Between a right prosthetic foot's rigid keel and its skin lies a springy core that bears 1,580 N centred 130 mm ahead of the ankle bolt, and bends up by 24 degrees with the toes and back, two million times from -10 to 60 °C. From the bolt axis and the floor, the keel's nose is 51 mm wide, spans heights 14 to 26 and ends 115 mm ahead; its instep rises rearward, its flanks have pockets ahead of a slanted rib (73 mm ahead at height 13, 88.5 mm at 37), and a 45 x 3 mm fabric strap lies under it from 82 to 150 mm ahead, forked beyond 127 mm. The skin, some 4 mm thick at the borders, is 93 mm wide at the ball (55 mm of it on the little toe's side of the bolt axis) and has a 3 mm toe gap, 4.5 mm toward the big toe, from 154 mm ahead; 20,000 cores a year.

Bending and springing back call for an elastic solid with no joint. I choose microcellular polyurethane at 0.55 g/cm³ and 9 MPa, moulded directly over nose and strap so that it bonds to both.

- It fills the keel's pockets ahead of the slanted rib, which locks it in place. The rib also gives the mould an edge to shut on.
- Beside the keel its top runs 3.4 mm below the instep's line, so that the mould can shut on that flange too.
- About 7 mm of foam lies under the strap at the ball, and cushions the nose.
- Ahead of the nose its top is level at 22.8 mm at most, then it thins toward the toes and ends 168 mm ahead.
- A 12 mm fork, starting 133 mm ahead, leaves about 4 mm of skin on each side of the toe gap.
- Tapered holes above and below each tine of the strap are left by mould pins, which hold the fabric at its height.

The part in FreeCAD (millimetres):

```python
"""Inner foot, right.

The bolt is on the Z axis and the floor at z = 0, with the heel on a 10 mm block. The toes point to -Y; the big toe is on the +X side.
"""

import math
import FreeCAD as App
import Part
from FreeCAD import Vector

TOP = 86  # top face above the floor, with the heel on its block
HEEL_HEIGHT = 10
SIDE = [  # y, height of the widest line, height of the sole
    (-205, 12, 7), (-165, 10, 1.5), (-125, 10, -0.5), (-90, 12, 0.5), (-50, 19, 7), (-10, 24, 11), (30, 25, HEEL_HEIGHT), (75, 25, HEEL_HEIGHT),
]
GAP_X = 4.5
SEAT_Z = 39
PLATE = (17, -22, 25, 25, 25, 8)  # the outline on top: half width, y and radius of the front and of the rear shoulders, radius of the tips
PLATE_TAPER = 30
PLATE_Z = 84.5  # below this level the flanks flare
FLANKS = [(64, (22, -46, 45, 23, 25, 12)), (13, (25.5, -150, 45, 24, 25, 12))]  # z and the outline there: they widen gently, so that no pocket's lip is a thin notch
PAD_Z = 14  # the flat under the nose
WALL, TIE_EXTRA = 4, 0.6  # the flanges, and what the lower one, which is in tension, has more
WEB, RIB, POCKET_R = 2.2, 2.6, 1.6
DRAFT, PIN_DRAFT = 1, 0.5  # outside, and in holes and pockets
SLOPE, PAD_R = 30, 30  # the underside rises from the pad, with a wide blend
SEAT_FRONT = -30.5
KEEL_END = -60  # the keel is drawn up to here, well behind the end of the inner foot
NOSE_Y, NOSE_Z, NOSE_R = -115, 26, 4.5
INSTEP_MID, LANDING_Y = (-72, 45.5), -30.5
KEEL_EDGE_R, LIP_R = 1.5, 0.8  # round instep, nose, pad, slope and the pockets' lips, so that they don't cut the foam
END_RIB = ((-88.5, 37), (-73, 13))  # the inner foot ends on this rib
RIBS = [  # y and z of both ends: with the flanges they make triangles, which bear the twist of a step on a side slope
    ((-105.5, 30), (-102, 13)), ((-99, 13), (-92, 36)), END_RIB,
]
NOSE_HOLE = (-108, 20.5, 5.4)  # y, z and diameter of the foremost pocket
KEY_HOLE = (-88, 24, 4)  # y, z, diameter: the foam of both sides joins here
INNER_ROWS = [  # y, outer x, inner x, bottom, top, x of the crest, fullness of the outer and inner shoulder (0.55 is an ellipse)
    (-42, -35, 33, 13, 91, 1, 0.47, 0.55),
    (-63, -41, 32, 9, 67, 0, 0.35, 0.55),
    (-84, -50, 32, 5, 49, 0, 0.3, 0.8),
    (-105, -51, 34, 4, 37, 4, 0.3, 0.75),
    (-126, -50, 34, 5, 27, 7, 0.35, 0.85),
    (-147, -45, 31, 7, 19, 4, 0.55, 0.9),
    (-168, -26, 29, 8.5, 14, 4, 0.7, 0.9),
]
INNER_TOP, INNER_SOLE_FULLNESS = 22.8, 0.8  # its top is level ahead of the keel's nose
INNER_SINK = 3.4  # beside the keel it follows the instep, this much lower, so that its mould shuts on that flange
INNER_END_Z, INNER_END_LEAN = 16, 15  # under this level its end leans forward
FORK_WIDTH, FORK_Y = 12, -133  # clears the sandal gap
STRAP_T, STRAP_HALF, STRAP_REAR, STRAP_FRONT, STRAP_R = 3, 22.5, -82, -150, 4
STRAP_COVER = 3
GLUE_BEAD = (3.5, 2)  # length and height: the strap's glue fills the nip under the round nose, which is too thin for foam
STRAP_GRIPS, GRIP_D, GRIP_DRAFT = [(-13.5, -144), (18, -144)], 5, 10  # pins of the mould pinch each tine here; the casing fills their holes
STRAP_Z = PAD_Z - STRAP_T
INSTEP = [(NOSE_Y, NOSE_Z), INSTEP_MID, (LANDING_Y, TOP)]
INSTEP_CIRCLE = Part.Arc(*[Vector(0, y, z) for y, z in INSTEP]).toShape().Curve
FAR = 300
MAX_DEGREE = 8  # of the smooth lofts


def tan(degrees):
    return math.tan(math.radians(degrees))


def slope_y(z):
    return SEAT_FRONT - (SEAT_Z - z) / tan(SLOPE)


def curve(points, steps):
    """Points along the cubic B-spline that has these control points."""
    beyond = lambda a, b: tuple(2 * u - v for u, v in zip(a, b))
    row = [beyond(*points[:2]), *points, beyond(points[-1], points[-2])]
    weights = [((1 - t) ** 3, 3 * t**3 - 6 * t * t + 4, 3 * (t + t * t - t**3) + 1, t**3) for t in (k / steps for k in range(steps))]
    out = [tuple(sum(w * v for w, v in zip(four, column)) / 6 for column in zip(*row[i : i + 4])) for i in range(len(row) - 3) for four in weights]
    return [*out, points[-1]]


def look_up(rows, key):
    """The rest of the row that a sorted table has at this first value."""
    i = min(max(sum(row[0] < key for row in rows), 1), len(rows) - 1)
    a, b = rows[i - 1], rows[i]
    return [u + (v - u) * (key - a[0]) / (b[0] - a[0]) for u, v in zip(a[1:], b[1:])]


SIDE_CURVE = curve(SIDE, 40)


def rounded(corners, z):
    """A closed wire at this level, from x, y and radius of each corner."""
    arcs = []
    for i, (x, y, radius) in enumerate(corners):
        before, after = corners[i - 1], corners[(i + 1) % len(corners)]
        tip = Vector(x, y, z)
        a = (Vector(before[0], before[1], z) - tip).normalize()
        b = (Vector(after[0], after[1], z) - tip).normalize()
        half = a.getAngle(b) / 2
        reach = radius / math.tan(half)
        middle = tip + (a + b).normalize() * (radius / math.sin(half) - radius)
        arcs.append((tip + a * reach, middle, tip + b * reach))
    edges = []
    for i, arc in enumerate(arcs):
        edges.append(Part.Arc(*arc).toShape())
        edges.append(Part.LineSegment(arc[2], arcs[(i + 1) % len(arcs)][0]).toShape())
    return Part.Wire(edges)


def keel_outline(half, front, front_r, rear, rear_r, tip_r):
    """The keel seen from above: parallel flanks, and tapered ends with round tips."""
    point = half / tan(PLATE_TAPER)
    return [
        (0, rear + point, tip_r), (-half, rear, rear_r), (-half, front, front_r),
        (0, front - point, tip_r), (half, front, front_r), (half, rear, rear_r),
    ]


def keel_beam():
    """The front of what bears the load, seen from the side: slope, pad, round nose and instep."""
    centre, radius = INSTEP_CIRCLE.Center, INSTEP_CIRCLE.Radius
    top = Vector(-FAR, KEEL_END, centre.z - math.sqrt(radius**2 - (KEEL_END - centre.y) ** 2))
    nose = Vector(-FAR, NOSE_Y, NOSE_Z)
    corner_y = slope_y(PAD_Z)
    under = Part.makePolygon([
        top,
        Vector(-FAR, KEEL_END, PAD_Z + (KEEL_END - corner_y) * tan(SLOPE)),
        Vector(-FAR, corner_y, PAD_Z),
        Vector(-FAR, NOSE_Y, PAD_Z),
        nose,
    ])
    instep = Part.Arc(nose, Vector(-FAR, *INSTEP_MID), top).toShape()
    beam = Part.Face(Part.Wire([*under.Edges, instep])).extrude(Vector(2 * FAR, 0, 0))
    for y, blend in ((NOSE_Y, NOSE_R), (corner_y, PAD_R)):
        beam = beam.makeFillet(blend, [e for e in beam.Edges if e.BoundBox.XLength > FAR and abs(e.CenterOfMass.y - y) < 0.1])
    return beam


def keel_blank():
    drafted = (PLATE[0] + (TOP - PLATE_Z) * tan(DRAFT), *PLATE[1:])
    sections = [rounded(keel_outline(*outline), z) for z, outline in [(PLATE_Z, drafted), *FLANKS]]
    blank = Part.makeLoft(sections, True, False, False, MAX_DEGREE).common(keel_beam()).Solids[0]
    instep = max([f for f in blank.Faces if isinstance(f.Surface, Part.Cylinder)], key=lambda f: f.Area)
    return blank.makeFillet(KEEL_EDGE_R, [e for e in instep.Edges if not isinstance(e.Curve, Part.Line)])


def beside(rib, side):
    """The line of the corners' centres beside a rib: a point, its upward direction and the normal to +Y."""
    low, high = [Vector(0, y, z) for y, z in sorted(rib, key=lambda end: end[1])]
    up = (high - low).normalize()
    normal = Vector(0, up.z, -up.y)
    return low + normal * (side * (RIB / 2 + POCKET_R)), up, normal


def meet(point, up, centre, radius):
    """Where a rising line first meets a circle."""
    to_centre = centre - point
    along = to_centre.dot(up)
    return point + up * (along - math.sqrt(radius**2 - to_centre.dot(to_centre) + along**2))


def round_side(centre, start, end, outward):
    """Start, middle and end of an arc, each with its normal."""
    radius = (start - centre).Length
    a, b = (start - centre).normalize(), (end - centre).normalize()
    return [(centre + d * radius, d * outward) for d in (a, (a + b).normalize(), b)]


def pocket_sides(left, right):
    """The sides of the pocket between two ribs, drawn through the centres of its round corners: points and outward normals."""
    p, p_up, p_normal = beside(left, 1)
    q, q_up, q_normal = beside(right, -1)
    down = Vector(0, 0, -1)
    floor = PAD_Z + WALL + TIE_EXTRA + POCKET_R
    low_left = p + p_up * ((floor - p.z) / p_up.z)
    low_right = q + q_up * ((floor - q.z) / q_up.z)
    bottom = [[(low_left, down), (low_right, down)]]
    pad = Vector(0, slope_y(PAD_Z) - PAD_R * tan(SLOPE / 2), PAD_Z + PAD_R + TIE_EXTRA)
    if low_right.y > pad.y:  # the floor follows the blend between pad and slope
        blend = Vector(0, pad.y, floor)
        low_right = meet(q, q_up, pad, PAD_R - WALL - POCKET_R)
        bottom = [[(low_left, down), (blend, down)], round_side(pad, blend, low_right, 1)]
    centre, radius = INSTEP_CIRCLE.Center, INSTEP_CIRCLE.Radius + WALL + POCKET_R
    high_left, high_right = meet(p, p_up, centre, radius), meet(q, q_up, centre, radius)
    return [
        *bottom,
        [(low_right, q_normal), (high_right, q_normal)],
        round_side(centre, high_right, high_left, -1),
        [(high_left, p_normal * -1), (low_left, p_normal * -1)],
    ]


def pocket_wire(sides, x, radius):
    edges = []
    for i, side in enumerate(sides):
        points = [p + n * radius for p, n in side]
        edges.append(Part.LineSegment(*points) if len(points) == 2 else Part.Arc(*points))
        p, n = side[-1]
        m = sides[(i + 1) % len(sides)][0][1]
        if n.getAngle(m) > 0.001:
            edges.append(Part.Arc(p + n * radius, p + (n + m).normalize() * radius, p + m * radius))
    wire = Part.Wire([e.toShape() for e in edges])
    wire.translate(Vector(x, 0, 0))
    return wire


def keel_pockets():
    """The pockets of the inner flank, drafted from their mouths down to the web."""
    mouth, floor = FLANKS[-1][1][0] + 1, WEB / 2
    shrink = (mouth - floor) * tan(PIN_DRAFT)
    pockets = []
    for left, right in zip(RIBS, RIBS[1:]):
        sides = pocket_sides(left, right)
        pockets.append(Part.makeLoft([pocket_wire(sides, floor, POCKET_R - shrink), pocket_wire(sides, mouth, POCKET_R)], True, True))
    y, z, d = NOSE_HOLE
    pockets.append(Part.makeCone(d / 2 - shrink, d / 2, mouth - floor, Vector(floor, y, z), Vector(1, 0, 0)))
    return pockets


def pocketed(pockets):
    """The keel's blank with these pockets in both flanks."""
    both = [side for p in pockets for side in (p, p.mirror(Vector(0, 0, 0), Vector(1, 0, 0)))]
    y, z, d = KEY_HOLE
    key = Part.makeCylinder(d / 2, 2 * WEB, Vector(-WEB, y, z), Vector(1, 0, 0))
    keel = keel_blank().cut([*both, key]).Solids[0]
    mouths = Part.makeCompound(both)
    lips = []
    for e in keel.Edges:
        middle = e.valueAt((e.FirstParameter + e.LastParameter) / 2)
        if abs(middle.x) > PLATE[0] and Part.Vertex(middle).distToShape(mouths)[0] < 0.01:
            lips.append(e)
    return keel.makeFillet(LIP_R, lips)


def strap_corners():
    """x, y and radius of each corner of the forked strap."""
    left, right, root = GAP_X - FORK_WIDTH / 2 - STRAP_COVER, GAP_X + FORK_WIDTH / 2 + STRAP_COVER, FORK_Y + 2 * STRAP_COVER
    corners = [(STRAP_HALF, STRAP_REAR), (-STRAP_HALF, STRAP_REAR), (-STRAP_HALF, STRAP_FRONT), (left, STRAP_FRONT), (left, root), (right, root), (right, STRAP_FRONT), (STRAP_HALF, STRAP_FRONT)]
    return [(x, y, STRAP_R) for x, y in corners]


def glued_strap():
    """The strap, with the bead of glue between it and the keel."""
    strap = Part.Face(rounded(strap_corners(), STRAP_Z)).extrude(Vector(0, 0, STRAP_T))
    length, height = GLUE_BEAD
    bead = Part.makeBox(2 * STRAP_HALF, length, height, Vector(-STRAP_HALF, NOSE_Y + NOSE_R - length, PAD_Z))
    return strap.fuse(bead).removeSplitter()


def inner_section(y, outer, inner, bottom, top, crest, outer_fullness, inner_fullness):
    """Four quarters that meet at the crest and at the widest line."""
    mid = look_up(SIDE_CURVE, y)[0]
    quarter = lambda x, z, full: [(x, y, mid), (x, y, mid + full * (z - mid)), (crest + full * (x - crest), y, z), (crest, y, z)]
    quarters = [quarter(outer, top, outer_fullness), quarter(inner, top, inner_fullness)[::-1], quarter(inner, bottom, INNER_SOLE_FULLNESS), quarter(outer, bottom, INNER_SOLE_FULLNESS)[::-1]]
    edges = []
    for q in quarters:
        bezier = Part.BezierCurve()
        bezier.setPoles([Vector(*p) for p in q])
        edges.append(bezier.toShape())
    return Part.Wire(edges)


def strap_grips():
    """The mould's pins, which hold each tine of the strap from above and below."""
    reach = STRAP_Z
    wide = GRIP_D / 2 + reach * tan(GRIP_DRAFT)
    pins = []
    for x, y in STRAP_GRIPS:
        pins.append(Part.makeCone(GRIP_D / 2, wide, reach, Vector(x, y, PAD_Z)))
        pins.append(Part.makeCone(wide, GRIP_D / 2, reach, Vector(x, y, STRAP_Z - reach)))
    return pins


def fork():
    """The gap between the tines, with a round root."""
    r = FORK_WIDTH / 2
    left, right = Vector(GAP_X - r, FORK_Y - r, 0), Vector(GAP_X + r, FORK_Y - r, 0)
    sides = Part.makePolygon([right, Vector(right.x, -FAR, 0), Vector(left.x, -FAR, 0), left])
    root = Part.Arc(left, Vector(GAP_X, FORK_Y, 0), right).toShape()
    return Part.Face(Part.Wire([*sides.Edges, root])).extrude(Vector(0, 0, TOP))


def inner_form():
    """The inner foot's outside: the forefoot less its casing, from the keel's end rib to the toes."""
    rib = [(z, y) for y, z in END_RIB[::-1]]
    end_y = look_up(rib, INNER_END_Z)[0]
    rib_top = END_RIB[0]
    outline = [rib_top, (end_y, INNER_END_Z), (end_y - INNER_END_Z * tan(INNER_END_LEAN), 0), (NOSE_Y, 0), (NOSE_Y, rib_top[1]), rib_top]
    limits = Part.Face(Part.makePolygon([Vector(-FAR, y, z) for y, z in outline])).extrude(Vector(2 * FAR, 0, 0))
    centre = INSTEP_CIRCLE.Center
    limits = limits.cut(Part.makeCylinder(INSTEP_CIRCLE.Radius + INNER_SINK, 2 * FAR, Vector(-FAR, centre.y, centre.z), Vector(1, 0, 0)))
    limits = limits.fuse(Part.makeBox(2 * FAR, FAR, INNER_TOP, Vector(-FAR, NOSE_Y + NOSE_R - FAR, 0))).removeSplitter()
    inner = Part.makeLoft([inner_section(*row) for row in INNER_ROWS], True, False, False, MAX_DEGREE)
    return inner.common(limits).cut([fork(), *strap_grips()])


result = inner_form().cut([pocketed(keel_pockets()), glued_strap()])
Part.show(result)
```
